- Middle body of a closed servo motor. It holds the stator, carries its heat out and joins the two end housings.
- Datum: front joint face, on the motor's axis. The rear joint face is at 137 mm.
- Stator pack: steel, 160.25 mm outside, from 11 to 91 mm. It must stay tight at 110 °C against 50 N m and keep its angle. A notch 3.8 mm wide runs along it at 315°.
- Front housing: spigot 157 mm, 8.5 mm long. Its seat must stay true.
- Rear housing: spigot 161 mm, 10 mm long.
- Each spigot carries an O-ring, 158 mm outside in front and 162 mm at the rear, in a groove 1.5 to 4.5 mm from the joint face.
- Each end housing brings four M8 screws at (-44.5, 79.5) mm and its quarter turns, reaching 14 mm in, and a 4 mm dowel at (44.5, 79.5).
- Four M10 heads, 16 mm wide, sit on a 200 mm circle at 45° in front. A key must reach them along the outside.
- Room: 195 mm square. Coolant and dust outside.
- 3,000 a year.

Everything outside can keep one section from end to end, so this is a sawn 6063-T6 extrusion, bored in one chucking. Flats 174 mm apart carry ribs round the screws. The barrel between them has a radius of 86 mm, which leaves 6 mm beside each M10 head.

The bore is 160 mm, so the pack sits 0.25 mm tight. Aluminium outgrows steel by about 0.0018 mm per kelvin here, and about 0.09 mm remains at 110 °C. The hoop stress stays below 0.25 / 160 x 70,000 = 109 MPa in the 6 mm wall. Round the first 18 mm of the pack the bore opens to 160.4 mm, so the shrink fit does not stretch the front spigot's seat. The step down to 157 mm stops the pack.

A radial M5 hole at 51 mm takes a screw that sets the pack's angle. The M8 threads are 18 mm deep, and both bores have chamfers that lead the O-rings in.

The part in CadQuery (millimetres):

```python
"""Stator housing. z runs back along the motor's axis, and the front joint face, the brief's datum, lies at z = 20."""

import math
import cadquery as cq

FLATS = 174
RIB_SPAN, RIB_R = 104, 6
BARREL_R, ROOT_R = 86, 3
RIB_SCREW = (44.5, 79.5)
Z_HOUSING = 20
Z_REAR = 157
EDGE_BREAK = 0.3
FRONT_SPIGOT_D = 157
REAR_SPIGOT_D = 161
TIE_TAP = 18
TIE_DRILL = 23
DOWEL_D = 4
DOWEL_DEPTH = 7
TAP_DRILL = {4: 3.3, 5: 4.2, 6: 5, 8: 6.8}
SHEET, SHEETS, Z_STACK = 0.5, 160, 31
STACK = SHEET * SHEETS
Z_STACK_END = Z_STACK + STACK
STATOR_D = 160
STATOR_FREE_D, Z_GRIP = 160.4, 49  # the bore is eased round the pack's front, so that the fit doesn't widen the front housing's seat
DOG_SCREW_L = 8
DOG_ANGLE, Z_DOG = 315, Z_STACK + STACK / 2


def turn(point, angle):
    """The point (x, y), turned about the axis."""
    c, s = math.cos(math.radians(angle)), math.sin(math.radians(angle))
    return (point[0] * c - point[1] * s, point[0] * s + point[1] * c)


QUARTERS = (0, 90, 180, 270)
TIE_SCREWS = [turn((-RIB_SCREW[0], RIB_SCREW[1]), a) for a in QUARTERS]
DOWEL_AT = RIB_SCREW


def bores(d, z, depth, places):
    """Round bars from the face at z, depth long (negative: downward) at each place, to be cut out as holes."""
    return cq.Workplane("XY", origin=(0, 0, z)).pushPoints(places).circle(d / 2).extrude(depth)


EASED_STEPS = [(STATOR_D, Z_GRIP), (STATOR_FREE_D, Z_GRIP - 1), (STATOR_FREE_D, Z_STACK)]
HOUSING_BORE_STEPS = [(REAR_SPIGOT_D + 1.2, Z_REAR), (REAR_SPIGOT_D, Z_REAR - 1.2), (REAR_SPIGOT_D, Z_STACK_END + 4), (STATOR_D, Z_STACK_END + 2),
                      *EASED_STEPS, (FRONT_SPIGOT_D, Z_STACK), (FRONT_SPIGOT_D, Z_HOUSING + 1.2), (FRONT_SPIGOT_D + 1.2, Z_HOUSING)]
DOG_PLANE = cq.Plane(origin=(*turn((BARREL_R, 0), DOG_ANGLE), Z_DOG), xDir=(0, 0, 1), normal=(*turn((1, 0), DOG_ANGLE), 0))  # on the barrel, looking outward

front = cq.Workplane("XY", origin=(0, 0, Z_HOUSING))
ribs = front.rect(RIB_SPAN, FLATS).extrude(Z_REAR - Z_HOUSING).edges("|Z").fillet(RIB_R)
housing = (
    cq.Workplane("XY", origin=(0, 0, Z_HOUSING))
    .circle(BARREL_R)
    .extrude(Z_REAR - Z_HOUSING)
    .union(ribs)
    .union(ribs.rotate((0, 0, 0), (0, 0, 1), 90))
)

# roots of the ribs, where they meet the barrel
housing = (
    housing.edges("|Z")
    .filter(lambda e: abs(math.hypot(e.Center().x, e.Center().y) - BARREL_R) < 0.01)
    .fillet(ROOT_R)
)
housing = housing.faces("<Z or >Z").edges().chamfer(EDGE_BREAK)

bore = (
    cq.Workplane("XZ")
    .polyline([(d / 2, z) for d, z in [(0, Z_REAR), *HOUSING_BORE_STEPS, (0, Z_HOUSING)]])
    .close()
    .revolve(360, (0, 0, 0), (0, 1, 0))
)
housing = housing.cut(bore)

for z, way in ((Z_HOUSING, 1), (Z_REAR, -1)):
    housing = (
        housing.cut(bores(8, z, way * TIE_TAP, TIE_SCREWS))
        .cut(bores(TAP_DRILL[8], z, way * TIE_DRILL, TIE_SCREWS))
        .cut(bores(DOWEL_D, z, way * DOWEL_DEPTH, [DOWEL_AT]))
    )

housing = housing.cut(cq.Workplane(DOG_PLANE).circle(5 / 2).extrude(-DOG_SCREW_L))

result = housing
```
